This part closes the butane tank for good, and carries the outlet valve and the lever that opens it. Datum: the tank's rim, z up, x back. The tank is acetal, 25 mm outside and 21 mm inside at the rim, and must hold 15 bar.

- Valve, on the axis: M8 × 0.5 from z −1.7 to 6.8, its head seating at z 8. Below it two O-rings, 5 × 1, seal at z −10 and z −21 on 6.4 mm lands and need a 6.5 mm bore. The upper one goes in from above through the thread.
- Lever: 9.4 mm wide, rocking on a 1.5 × 14 mm pin at x 3.2, z 14.6, which is pushed down with 26 N.
- Head shells: hold the lid in a groove, 26.8 mm across and 3.2 mm high, from z −0.1. A key in it at x −12.65 stops turning.

200,000 a year.

Acetal welds to acetal, so the lid is moulded in the tank's own plastic and joined ultrasonically. A step stands 0.25 mm a side into the tank's wall, 2 mm deep, and melts into it; a pilot 1.6 mm long below it centres the lid first. At 15 bar the lid is pushed off with 1.5 × π × 10.5² = 520 N, or 3.9 MPa in the weld.

A boss hangs 23 mm into the tank so that both O-rings run in one 6.5 mm bore, reamed in one pass and therefore in line. The thread's core is 7.5 mm, wide enough to pass a 7 mm O-ring unharmed. Above, the boss rises 8 mm to seat the valve's head.

The rim is 26.6 × 3 mm, with flats at x ±12.5 for the key. Two posts, 2 mm thick, stand either side of the lever. Their 1.45 mm holes grip the 1.5 mm pin.

The part in FreeCAD (millimetres):

```python
"""Tank lid."""

import math

import FreeCAD as App
import Part
from FreeCAD import Vector

DRAFT = 0.6
GRIP = 0.02
GRIP_D = 30
TANK_Z = 9
TANK_H = 56
TANK_D = 25
TANK_WALL = 2
LID_Z, LID_T, LID_D = TANK_Z + TANK_H, 3, 26.6
SHEAR, WELD_DEPTH = 0.25, 2  # the lid's shear joint: its bite into the tank's wall, which melts in the weld
FINE = 0.5  # pitch of the M4.5 and M8 threads
SEAL_BORE = 10
WELL_D, WELL_LEAD, LID_THREAD_L = 6.5, 1.2, 11  # the lid's bore for the valve
ADJUSTER = dict(knurl=(9.4, 6.4), land=(SEAL_BORE - 0.1, 3), groove=(7.7, 2), lip=(SEAL_BORE - 0.1, 2.6), collar=(11.5, 1.2))
COLUMN = dict(spigot=(5.5 + GRIP, 7.4), tube=(6, 26.7))
HOLDER = dict(spigot=(3.1 + GRIP, 4), land=(WELL_D - 0.1, 0.8), groove=(5, 1.3), lip=(WELL_D - 0.1, 0.8), relief=(3.7, 1.3), thread=(4.5, 3.9),
              lead=(4.5, 0.3, 3.9), anvil=(3.4, 1.8))
SPONGE_GAP = 0.6
SEAT = dict(cup=(WELL_D - 0.1, 6.9), groove=(5, 1.3), flange=(WELL_D - 0.1, 1.8), spigot=(5.2 + GRIP, 3), nose=(2, 0.5))
SEAT_IN = dict(thread=(4.5, 4.9), pocket=(4, 1.3), bore=(1, 7.3))
BODY = dict(skirt=(7, 6), thread=(8, 8.5), relief=(7.2, 1.2), head=(9.2, 2))
PIVOT_X = 3.2
PIVOT_Z = 79.6
PIN_D = 1.5
PIN_SEAT = 1.45
LEVER_W = 9.4
EAR_R = 1.9


def level(steps, name=None):
    """Height of the upper end of the named step, or of the last one."""
    names = list(steps)
    return sum(steps[n][1] for n in names[:names.index(name or names[-1]) + 1])


ADJUSTER_Z = 0.8
COLUMN_Z = ADJUSTER_Z + level(ADJUSTER) - level(COLUMN, "spigot")
HOLDER_Z = COLUMN_Z + level(COLUMN) - level(HOLDER, "spigot")
SPONGE_TOP = HOLDER_Z + level(HOLDER) + SPONGE_GAP
SEAT_Z = SPONGE_TOP - level(SEAT_IN, "pocket")
BODY_Z = SEAT_Z + level(SEAT, "flange")
BOSS_TOP = BODY_Z + level(BODY, "relief")
WELL_Z = COLUMN_Z + level(COLUMN) - 0.7
WELL_L = BODY_Z - WELL_LEAD - WELL_Z
drilled = True

# M8 x 0.5, wide enough to pass the seat's O-ring, over the well; posts for the lever; origin on the weld
top, foot, bore, thread = BOSS_TOP - LID_Z, WELL_Z - LID_Z, TANK_D / 2 - TANK_WALL, BODY["thread"][0] / 2
post, core = LEVER_W / 2 + 0.2, thread - FINE / 2
points = [(WELL_D / 2, foot + 0.7), (WELL_D / 2 + 0.35, foot), (5.2, foot), (5.6, 0), (bore - 1.8, 0), (bore - 1.7, -WELD_DEPTH - 1.6),
          (bore - 0.1, -WELD_DEPTH - 1.6), (bore - 0.05, -WELD_DEPTH - 0.3), (bore + SHEAR, -WELD_DEPTH), (bore + SHEAR, 0), (LID_D / 2, 0), (LID_D / 2, LID_T),
          (6.3, LID_T), (6.2, top), (thread, top), (thread, top - LID_THREAD_L), (core, top - LID_THREAD_L),
          (core - 0.05, foot + WELL_L + WELL_LEAD), (WELL_D / 2, foot + WELL_L)]
section = Part.Face(Part.makePolygon([Vector(x, 0, z) for x, z in points + points[:1]]))
piece = section.revolve(Vector(0, 0, 0), Vector(0, 0, 1), 360)
corners = [e for e in piece.Edges
           if e.isClosed() and 5 < e.Curve.Radius < bore - 1 and -0.1 < e.Curve.Center.z < LID_T + 0.1]
piece = piece.makeFillet(0.8, corners)
piece = piece.common(Part.makeBox(TANK_D, GRIP_D, 2 * TANK_H, Vector(-TANK_D / 2, -GRIP_D / 2, -TANK_H)))

# the posts start inside the lid and narrow upwards
post_h = PIVOT_Z + EAR_R - LID_Z - LID_T + 0.5
spread = 2 * post_h * math.tan(math.radians(DRAFT))
x2, y2 = (2.5 * PIN_D + 0.5) / 2, 2 / 2
x1, y1 = x2 + spread / 2, y2 + spread / 2
wedge = Part.makeWedge(-x1, 0, -y1, -y2, -x2, x1, post_h, y1, y2, x2)
wedge.rotate(Vector(0, 0, 0), Vector(1, 0, 0), 90)
posts = [wedge.translated(Vector(PIVOT_X, y, LID_T - 0.5)) for y in (post + 1.1, -post - 1.1)]
piece = piece.multiFuse(posts).removeSplitter()

if drilled:
    pin = Part.makeCylinder(PIN_SEAT / 2, GRIP_D, Vector(PIVOT_X, -GRIP_D / 2, PIVOT_Z - LID_Z), Vector(0, 1, 0))
    piece = piece.cut(pin)

result = piece
Part.show(result)
```
